Each handle arm of a trailer stand is fitted after painting. This part joins the arm to a cross tube behind the column. Distances are from the stand's centre, along the cross tube.

- The cross tube is 30 mm in diameter and ends at 150 mm. Two M8 bolts go through it, at 93 and 136 mm.
- The arm, also a 30 mm tube, starts at 151 mm in the same line.
- The column's flat rear face touches the cross tube and reaches out to 60 mm.
- Tipping the stand puts about 115 N on each grip. At the joint that is 39 Nm of twist and 21 Nm of bending.
- The cross tube carries 80 µm of paint, and the joint must still go together by hand.
- Two per stand, 1200 a year.

A short tube over both ends is the simplest joint that takes twist and bending together. It is welded to the arm and bolted to the cross tube.

S235 tube of 36 x 2.6 mm has a bore of 30.8 mm. Paint on both surfaces takes about 0.3 mm of the 0.8 mm play, so the sleeve still slides on. The stress is low: 39 Nm over 4250 mm³ is 9 MPa in twist.

It runs from 63 to 173 mm. That covers 87 mm of the cross tube and 22 mm of the arm. It can't start much further in, because its larger diameter would run into the column's face.

Two 8.5 mm holes through both walls take the bolts. They hold the sleeve against twist, and the 87 mm of overlap takes the bending. The tube is sawn, drilled in a jig and tumbled.

The model, in FreeCAD:

```python
"""Handle sleeve."""

import FreeCAD as App
import Part
from FreeCAD import Vector

BAR_BOLT_XS = (93, 136)
SLEEVE_D, SLEEVE_T, SLEEVE_X, SLEEVE_L = 36, 2.6, 63, 110
M8_HOLE = 8.5

start = Vector(SLEEVE_X, 0, 0)
axis = Vector(1, 0, 0)
outer = Part.makeCylinder(SLEEVE_D / 2, SLEEVE_L, start, axis)
bore = Part.makeCylinder(SLEEVE_D / 2 - SLEEVE_T, SLEEVE_L, start, axis)
# quarter turn keeps the seam lines clear of the bolt holes
tube = outer.cut(bore).rotated(start, axis, 90)

holes = [
    Part.makeCylinder(M8_HOLE / 2, 2 * SLEEVE_D, Vector(x, 0, -SLEEVE_D))
    for x in BAR_BOLT_XS
]

result = tube.cut(holes)
Part.show(result)
```
